- Bridges the open gap round a robot joint's coupling, where a spanner reaches the screws. A rubber band is stretched over it to keep dust and water out.
- Datum: the shoulder of the turning flange, z = 0.
- Turning flange: a seat 111.96 mm across, from z = 0 to 0.9; the shoulder below it is 117 mm across.
- Fixed ring: a land 111.8 mm across, from z = 6.9 to its own 117 mm shoulder at z = 8.
- The band's bore is 113.4 mm before it is stretched, and it must not stand far out of the 117 mm shoulders.
- The two sides turn against each other at up to 223°/s, with grease between.
- It must come off and go back while the joint stays coupled.
- Three in each arm, 6,000 a year.

The ring has to turn with one side and slide on the other, so I mould it in acetal, which runs well on metal with a little grease. Its bore is 112 mm, which leaves 0.1 mm of radial play over the fixed land.

It is 7.7 mm wide. Standing on the turning shoulder, it laps 0.8 mm over the fixed land and stops 0.3 mm short of the fixed shoulder, so it bridges the gap without rubbing end-on.

The wall is 1.2 mm. That makes the outside 114.4 mm, stretches the band by 1 mm on the diameter so that it grips, and leaves 1.3 mm of depth below the shoulders for the rubber. A 1.2 mm slit across the wall lets the ring be sprung open and taken off sideways, because an endless ring could not pass the coupled joint.

CAD program (CadQuery, mm):

```python
"""Large sliding ring. Sits on the keyhole flange and laps over the clamp ring with a greased gap."""

import cadquery as cq

BAND_WIDTH = 5.3


class Module:
    """Sizes of a joint module, large or small. Its axis is z, with the cap up and the output down; its side flange faces +x."""

    def __init__(m, name):
        def size(large, small):
            return large if name == "Large" else small

        # Coupling
        m.spigot = size(56, 36)
        m.band_width = size(7.7, BAND_WIDTH)
        m.slide_wall = size(1.2, 0.9)


LARGE = Module("Large")

m = LARGE

slide = (
    cq.Workplane("XY")
    .circle(m.spigot + m.slide_wall)
    .circle(m.spigot)
    .extrude(m.band_width)
    .cut(cq.Workplane("XY").box(6, 1.2, 3 * m.band_width).translate((-m.spigot, 0, 0)))
)

result = slide
```
